This closes one side of a drone's electronics bay against grass and fingers, and must stand a hard hand grip; 2,400 a year, one shape for both sides. The bay is 22 mm high between two plates, each with 5.4 × 1.8 mm slots 38 mm before and behind the cover's middle, centred 19.25 mm from the aircraft's centreline, and inside, the lower board reaches 22 mm from that line, up to 5.5 mm above the lower plate, and the upper board 19 mm; their grommets reach 18.5 mm, up to 14.3 mm height, the nuts on them 18.4 mm, up to 18.3 mm, and the screws 16.8 mm, up to 20 mm. Motor leads enter within 22 mm of the middle and up to 7.3 mm above the lower plate, a 12.35 × 6.5 mm USB plug goes in at the middle at 13.5 mm height, 1.4 mm straps run under the upper plate within 32 mm of the middle, the boards need air, and nothing may pass 30 mm from the centreline.

I mould it in PC-ABS with a 1.5 mm wall, pulled sideways so that every opening forms without slides. Four tabs stand in the plates' slots, and the plates trap the cover.

The wall bulges to 26 mm from the centreline, which leaves 2.5 mm beside the boards, and steps in to 20 mm at the ends where the tabs are. Its upper part leans inward and stops 1.9 mm below the upper plate, so the 1.4 mm straps pass.

A 46 × 7.9 mm notch takes the leads, a 13.2 × 7.2 mm port the USB plug, and four slots admit air. The strip between notch and port is narrow, so a rib runs along it and leans on the grommets under a hard grip. A second rib stiffens the free top edge and comes to rest on the board screws. Everything is symmetrical about the middle, so the cover turned half round fits the other side.

CAD program (build123d, mm):

```python
"""Side cover. Drawn on the +x side about y = 0; turned half round, it serves the other. Four tabs stand in slots of the plates.
x = 0 is the aircraft's centreline; z = 0 is the floor it stands on, 13.5 mm below the lower plate's top face."""

import math
from build123d import *

ARM_Z = 6
ARM_T = 5
PLATE_T = 2.5
BAY = 22
ARM_TOP = ARM_Z + ARM_T
MID_TOP = ARM_TOP + PLATE_T
NUT_T = 1.5
COVER_WALL, COVER_X, COVER_END_X, COVER_FLAT, COVER_FLARE, COVER_HALF = 1.5, 26, 20, 26, 35, 41
COVER_KNEE, COVER_TOP, COVER_TOP_X = 27, 33.6, 22.5
TAB_AT = 38
TAB_W = 3.6
TAB_H = 1.8
COVER_PLAY = 0.2
RIB_X, RIB_L, RIB_T, RIB_Z, LOW_RIB_X, LOW_RIB_L = 17.5, 58, 1.3, 32.7, 19.4, 50
WIRE_NOTCH, WIRE_NOTCH_TOP, PORT_W, PORT_H = 46, 21.4, 13.2, 7.2  # standard USB-C plug body of 12.35 x 6.5
BOARD_T = 1.6
GROMMET_LIP = 2.4
GROMMET_H = BOARD_T + 2 * GROMMET_LIP
ESC_Z = MID_TOP + NUT_T + GROMMET_LIP
FC_Z = ESC_Z + GROMMET_H
USB_Z = FC_Z + BOARD_T + 1.6


def about_x(half):
    return [*half, *((x, -y, r) for x, y, r in reversed(half))]


def section(points):
    """A face inside points (x, z), to extrude along y."""
    with BuildSketch(Plane.XZ) as sketch:
        with BuildLine():
            Polyline(points, close=True)
        make_face()
    return sketch.sketch


def cover_room(inset, reach=70):
    """All that lies inboard of the cover's outer face, less inset."""
    flare = inset * math.tan(math.atan2(COVER_X - COVER_END_X, COVER_FLARE - COVER_FLAT) / 2)
    lean = (COVER_X - COVER_TOP_X) / (COVER_TOP - COVER_KNEE)
    knee = COVER_KNEE - inset * math.tan(math.atan(lean) / 2)
    plan = about_x([(-reach, reach, 0), (COVER_END_X - inset, reach, 0), (COVER_END_X - inset, COVER_FLARE - flare, 0), (COVER_X - inset, COVER_FLAT - flare, 0)])
    shoulder = [(COVER_X - inset + lean, knee - 1), (COVER_END_X - inset + 0.5, knee + (COVER_X - COVER_END_X - 0.5) / lean), (COVER_END_X - inset + 0.5, reach), (reach, reach), (reach, knee - 1)]
    with BuildPart() as room:
        with BuildSketch():
            Polygon([p[:2] for p in reversed(plan)], align=None)
        extrude(amount=reach, both=True)
        extrude(section(shoulder), reach, both=True, mode=Mode.SUBTRACT)
    return room.part


outer, inner = cover_room(0), cover_room(COVER_WALL)
with BuildPart() as part:
    with BuildSketch(Plane.YZ):
        with Locations((0, MID_TOP)):
            Rectangle(2 * COVER_HALF, BAY - COVER_PLAY, align=(Align.CENTER, Align.MIN))
            RectangleRounded(WIRE_NOTCH, 2 * (WIRE_NOTCH_TOP - MID_TOP), 2, mode=Mode.SUBTRACT)
        with Locations(*((y, MID_TOP + BAY / 2) for y in (-TAB_AT, TAB_AT))):
            Rectangle(TAB_W, BAY + 2 * TAB_H)
        with Locations((0, COVER_TOP)):
            Rectangle(2 * COVER_FLARE + 0.4, BAY, align=(Align.CENTER, Align.MIN), mode=Mode.SUBTRACT)  # the straps pass here
        with Locations((0, USB_Z)):
            RectangleRounded(PORT_W, PORT_H, 2, mode=Mode.SUBTRACT)
        with Locations(*((y, z) for y in (-30.5, 30.5) for z in (18, 22.5))):
            SlotOverall(5.5, 2, mode=Mode.SUBTRACT)  # vents
    extrude(amount=COVER_X + 1)
    add(outer, mode=Mode.INTERSECT)
    add(inner, mode=Mode.SUBTRACT)
    with BuildSketch(Plane.YZ.offset(COVER_TOP_X)):
        with Locations((0, RIB_Z)):
            Rectangle(RIB_L, RIB_T)
    extrude(amount=RIB_X - COVER_TOP_X, taper=1)  # stiffens the free edge, and leans on the stack screws under a hard grip
    with BuildSketch(Plane.YZ.offset(COVER_X - COVER_WALL)):
        with Locations((0, WIRE_NOTCH_TOP + 0.2)):
            Rectangle(LOW_RIB_L, RIB_T, align=(Align.CENTER, Align.MIN))
    extrude(amount=LOW_RIB_X - COVER_X + COVER_WALL, taper=1)  # carries the bridge between notch and port, and leans on the grommets

result = part.part
```
